This piston pushes the rod of a lift cylinder with a 170 mm bore; 60 are needed a year. Dry air acts on its rear face only, at up to 0.68 MPa, and it moves at 90 mm/s with as little friction as possible. The rod meets its front face with a 40 mm shoulder and an M20 x 2.5 neck, 32 mm long. It carries one lip seal, 170 x 158 x 7, and one guide strip, 15 mm wide and 2.5 mm thick. The caps leave 94 mm for its length beyond the stroke, and at the end of travel it may land on the rear cap's rim, between 140 and 170 mm across.

At 0.68 MPa the air pushes with 0.68 x 22,700 mm² = 15.4 kN, which passes to the rod's shoulder at about 19 MPa. Aluminium carries that easily, so I turn the piston from a sawn slug of 6061-T6 and anodise it.

The body is 169.4 mm across, 0.3 mm clear of the bore on each side, so that only strip and seal touch. It is 50 mm long, about half the room. The seal's groove lies near the pressurised face, 158 mm at its bottom, and the strip's groove is at mid-length, 165 mm at its bottom.

The M20 thread is 36 mm deep and blind. A through hole would let air past the seal along the thread. The drill's point stops almost 4 mm short of the rear face. That face is flat out to the rim, so it lands squarely on the cap.

CAD program (OpenSCAD, mm):

```openscad
// Piston.

$fn = 192;

CHAMFER = 0.5;
BORE = 170;
BARREL_D = 176;
ROD_NECK = [20, 2.5];
PISTON_H = 50;
PISTON_SEAL = [158, 7];
SEAL_Z = 9;
BAND_W = 15;
BAND_T = 2.5;
NECK_L = 32;

eps = 0.01;

// A round piece with chamfered edges.
module chamfered(d, h, ease = CHAMFER) {
    r = d / 2;
    rotate_extrude()
        polygon([[0, 0], [r - ease, 0], [r, ease], [r, h - ease], [r - ease, h], [0, h]]);
}

// What a blind tapped hole takes away below z = 0: the thread, the tap's room and the drill's point.
module thread_hole(d, depth, pitch) {
    core = d - pitch;
    floor_z = -(depth + round(2 * pitch));
    rotate_extrude()
        polygon([
            [0, floor_z - core / 2 / tan(59)],
            [core / 2, floor_z],
            [core / 2, -depth],
            [d / 2, -depth],
            [d / 2, eps],
            [0, eps]
        ]);
}

module groove(z, bottom, width) {
    rotate_extrude()
        translate([bottom / 2, z - width / 2])
            square([(BARREL_D - bottom) / 2, width]);
}

difference() {
    chamfered(BORE - 0.6, PISTON_H);
    translate([0, 0, PISTON_H])
        thread_hole(ROD_NECK[0], NECK_L + 4, ROD_NECK[1]);  // blind, so that no air passes the seal by
    groove(SEAL_Z, PISTON_SEAL[0], PISTON_SEAL[1]);
    groove(PISTON_H / 2, BORE - 2 * BAND_T, BAND_W + 0.2);
}
```
